- Joins the lower edge of a robot's thin plastic skirt to a metal deck inside. One rib serves the front and one the rear; a single shape is wanted.
- Datum: robot's centre, heights from the floor.
- Deck: upright flanges with faces 225 from the centre, 130 wide, top at 246.
- Front flange: clearance holes for M4 at 52 each side, 222 high. Screws come from inside the deck.
- Rear flange: M4 nuts at 52 each side, 237 high. Screws come from outside, through 9 mm holes in the skirt.
- Skirt: ABS, 3 mm, curved. At height 230 its inside is about 268 from the centre in the middle and 264 at the screws. The rib is glued to it.
- Load: 100 N push or pull, shared by two screws.
- Indoors. 200 a year.

The skirt curves both ways, so the rib has to copy its inside. Printing in PETG does that without a tool, and the part lies flat on the bed so that a pull on the skirt runs along the layers.

A pad 170 wide, 32 high and about 4 thick spreads the glue. Two legs, 14 wide, bridge the roughly 36 mm from it to the deck's flange. Between them the rib is open.

Each leg has both kinds of fixing, which makes one shape fit front and rear:

- at 222, a 5 mm hole, 12 deep, for a melted-in M4 insert;
- at 237, a 4.5 hole with 5 mm of plastic under the screw's head, and a 9 mm passage out to the skirt.

The passage has a pointed roof, so it prints without support. At 50 N a leg the plastic is hardly stressed; the leg's height comes from fitting both holes.

The part in build123d (millimetres):

```python
"""Hem rib."""

import math
from bisect import bisect
from functools import cache
from itertools import accumulate
from build123d import *

CUT, KEEP = Mode.SUBTRACT, Mode.INTERSECT
Y = Vector(0, 1, 0)
Z = Vector(0, 0, 1)
SIDES = (1, -1)
CLEAR = {3: 3.4, 4: 4.5, 5: 5.5, 6: 6.6, 8: 9}  # ISO 273 clearance holes
BOND = 0.1  # glue line
BODY = (
    (190, 293, 273, 2.1), (320, 286, 263, 2.1), (440, 270, 239, 2.15), (560, 247, 203, 2.3), (645, 229, 174, 2.5),
    (735, 203, 145, 2.7), (795, 182, 131, 2.7), (845, 165, 122, 2.7), (896, 151, 113, 2.7), (958, 144, 107, 2.7),
    (1030, 147, 107, 2.7), (1100, 158, 110, 2.7), (1175, 173, 111, 2.7), (1235, 181, 103, 2.7), (1272, 177, 90, 2.6),
    (1293, 155, 76, 2.5), (1303, 112, 62, 2.3), (1309, 68, 51, 2.1), (1317, 47, 44, 2), (1332, 41, 41, 2),
)  # the back repeats the front, and the shoulders run in to the neck
BODY_DRAFT = 2
SHELL = 3  # wall of the formed shells
WAIST_Z = 845
ACCESS_D = 9  # over the sunk screws of the back
HEM_RIB = (214, 246, 85, 225, (52, 222), (52, 237))
RIB_SEAT = 5


def block(x0, x1, y0, y1, z0, z1, mode=Mode.ADD):
    (x0, x1), (y0, y1), (z0, z1) = sorted((x0, x1)), sorted((y0, y1)), sorted((z0, z1))
    with Locations((x0, y0, z0)):
        Box(x1 - x0, y1 - y0, z1 - z0, align=Align.MIN, mode=mode)


def rods(d, starts, way, length, mode=Mode.ADD):
    add([Solid.make_cylinder(d / 2, length, Plane(origin=Vector(p), z_dir=way)) for p in starts], mode=mode)


def bores(d, starts, way, depth):
    rods(d, starts, way, depth, CUT)


def tan(degrees):
    return math.tan(math.radians(degrees))


@cache
def fair(rows):
    """A natural cubic spline through the rows, as a function of 0 to 1."""
    steps = [math.dist(a[:4], b[:4]) for a, b in zip(rows, rows[1:])]
    knots = [0, *accumulate(steps)]
    rates = [[(v - u) / h for u, v in zip(a, b)] for a, b, h in zip(rows, rows[1:], steps)]
    slopes = [rates[0], *rates]
    for _ in range(40):
        inner = [[(h * (3 * p - a) + g * (3 * q - b)) / (2 * (g + h)) for p, q, a, b in zip(rates[k], rates[k + 1], slopes[k], slopes[k + 2])]
                 for k, (g, h) in enumerate(zip(steps, steps[1:]))]
        slopes = [[(3 * p - b) / 2 for p, b in zip(rates[0], slopes[1])], *inner, [(3 * p - a) / 2 for p, a in zip(rates[-1], slopes[-2])]]

    def row(v):
        k = min(max(bisect(knots, v * knots[-1]) - 1, 0), len(steps) - 1)
        t, h = (v * knots[-1] - knots[k]) / steps[k], steps[k]
        return [(1 + 2 * t) * (1 - t) ** 2 * a + t * (1 - t) ** 2 * h * p + t * t * (3 - 2 * t) * b + t * t * (t - 1) * h * q
                for a, b, p, q in zip(rows[k], rows[k + 1], slopes[k], slopes[k + 1])]
    return row


def solve(rising, value, low=0.0, high=1.0):
    for _ in range(36):
        middle = (low + high) / 2
        low, high = (middle, high) if rising(middle) < value else (low, middle)
    return low


def normal(skin, u, v, e=1e-4):
    return ((skin(u + e, v) - skin(u - e, v)) / e).cross((skin(u, v + e) - skin(u, v - e)) / e).normalized()


def hull(skin, stations, count, wall, pull=None):
    """A loft through sections that lie wall inside skin(u, v). With pull it is a half, which runs on a little past its parting."""
    wires = []
    for v in stations:
        us = [k / count for k in range(count + (pull is not None))]
        points = [skin(u, v) - normal(skin, u, v) * wall for u in us]
        if pull is not None:
            points += [points[k] + (normal(skin, us[k], v) * 0.05 - pull) * (4 + wall) for k in (-1, 0)]
        if v in (stations[0], stations[-1]):  # the two ends are flat
            square = (skin(0.3, v) - skin(0, v)).cross(skin(0.6, v) - skin(0, v)).normalized()
            level = sum(p.dot(square) for p in points) / len(points)
            points = [p + square * (level - p.dot(square)) for p in points]
        curve = Edge.make_spline(points[:len(us)], periodic=pull is None, parameters=list(range(count + 1)))
        corners = [*points[len(us) - 1:], points[0]] if pull is not None else []
        wires.append(Wire([curve, *(Edge.make_line(a, b) for a, b in zip(corners, corners[1:]))]))
    return Solid.make_loft(wires)


def full(angle, n):
    """A point of the unit superellipse of fullness n."""
    c, s = math.cos(angle), math.sin(angle)
    r = (abs(c) ** n + abs(s) ** n) ** (-1 / n)
    return r * c, r * s


def body_skin(u, v):
    z, half, deep, n = fair(BODY)(v)
    c, s = full(math.pi * u, n)
    return Vector(-(half - deep * s * tan(BODY_DRAFT)) * c, -deep * s, z)


def body_station(z):
    return solve(lambda v: fair(BODY)(v)[0], z)


@cache
def skirt_hull(wall):
    top = body_station(WAIST_Z + 15)
    return hull(body_skin, [top * k / 15 for k in range(16)], 24, wall, -Y)


def rib_screws(rib, back, y=0):
    x, z = rib[5 if back else 4]
    return [Vector(side * x, y, z) for side in SIDES]


rib = HEM_RIB
room = skirt_hull(SHELL + BOND)
hollow = skirt_hull(SHELL + 4)
way = -1

low, high, half, face, front, back = rib
with BuildPart() as between:
    add(hollow)
    for x in {side * screw[0] for screw in (front, back) if screw for side in SIDES}:
        block(x - 7, x + 7, way * face, way * 400, low - 1, high + 1, CUT)
with BuildPart() as piece:
    block(-half, half, way * face, way * 400, low, high)
    add(room, mode=KEEP)
    add(between.part, mode=CUT)
    if front:
        bores(5, rib_screws(rib, False, way * face), Y * way, 12)
    bores(CLEAR[4], rib_screws(rib, True, way * face), Y * way, RIB_SEAT)
    seats = rib_screws(rib, True, way * (face + RIB_SEAT))
    bores(ACCESS_D, seats, Y * way, 200)
    with BuildSketch(*[Plane(seat, Z, Y * way) for seat in seats]):  # a pointed roof prints without support
        Polygon((0, 0), *[(ACCESS_D * x / math.sqrt(8), ACCESS_D * y / math.sqrt(8)) for x, y in ((1, -0.98), (2, 0), (1, 0.98))], align=None)
    extrude(amount=200, dir=Y * way, mode=CUT)

result = piece.part
```
